Two of these shafts turn the lifting cranks of a 1500 kg mobile robot, which makes 600 a year. Each swings about ±22° on two spherical plain bearings, 42 mm outside, 16 wide over the outer ring and 20 over the inner, centred 180 mm either side of the shaft's middle. Fixed 25 mm pins enter from outside and end 11 mm inside the bearings' middles. Pairs of 8 mm crank cheeks are welded on at ±146 and ±174. The driven shaft also carries two 12 mm levers at ±59, each pulled square to the axis with up to 18.8 kN at the drive's peak, 64 mm from the axis. The cheeks' hubs are 70 mm across, and the shaft must pass through them with enough metal left for a weld.

Bending from the two levers rules. Between them it is 18.8 kN × (180 − 59) = 2.27 kN m. A drawn S355 tube of 50 outside and 32 inside has a section modulus of 10,200 mm³, which gives 222 MPa at the drive's peak, or about 245 with the levers' twist. It also leaves 10 mm of hub round it for the welds. Both shafts are the same piece, though only one is driven.

The tube is faced to 376 mm, flush with the outer rings, and counterbored 16 deep at both ends. Each bearing then seats against a 5 mm shoulder. The 32 mm bore clears the pin and the bearing's inner ring, which stands 2 mm further in and is about 29 across at its face. The seats get their final N7 size after the cranks are welded on, one at a time, since the bearings tilt to make up for what the seats are out of line.

The model, in FreeCAD:

```python
"""Cross tube."""

import FreeCAD as App
import Part
from FreeCAD import Vector

LEAD_IN = 0.5
GE25 = dict(bore=25, outer=42, inner_w=20, outer_w=16, ball=35.5)  # ISO 12240-1 spherical plain bearings
SEAT_N7 = (-0.033, -0.008)  # their seats, from the ring's size; drawn at the middle
PIVOT_EYE_D = round(GE25["outer"] + sum(SEAT_N7) / 2, 2)
WEB_X = 201
WEB_T = 10
WEB_OUT = WEB_X + WEB_T / 2
PIVOT_SEAT_L = 18
SHIM_T = 2
CRANK_BEARING_X = WEB_OUT + SHIM_T - PIVOT_SEAT_L - GE25["inner_w"] / 2
TUBE_D, TUBE_BORE, TUBE_END = 50, 32, CRANK_BEARING_X + GE25["outer_w"] / 2


def section(points):
    """Half section (radius, height) of a round piece."""
    return Part.Face(Part.makePolygon([Vector(r, 0, z) for r, z in points + points[:1]]))


bore, seat, outer, depth = TUBE_BORE / 2, PIVOT_EYE_D / 2, TUBE_D / 2, GE25["outer_w"]
end = [(bore, TUBE_END - depth), (seat, TUBE_END - depth), (seat, TUBE_END - LEAD_IN), (seat + LEAD_IN, TUBE_END), (outer, TUBE_END)]
profile = section(end + [(r, -z) for r, z in end[::-1]])

result = profile.revolve(Vector(0, 0, 0), Vector(0, 0, 1), 360)
Part.show(result)
```
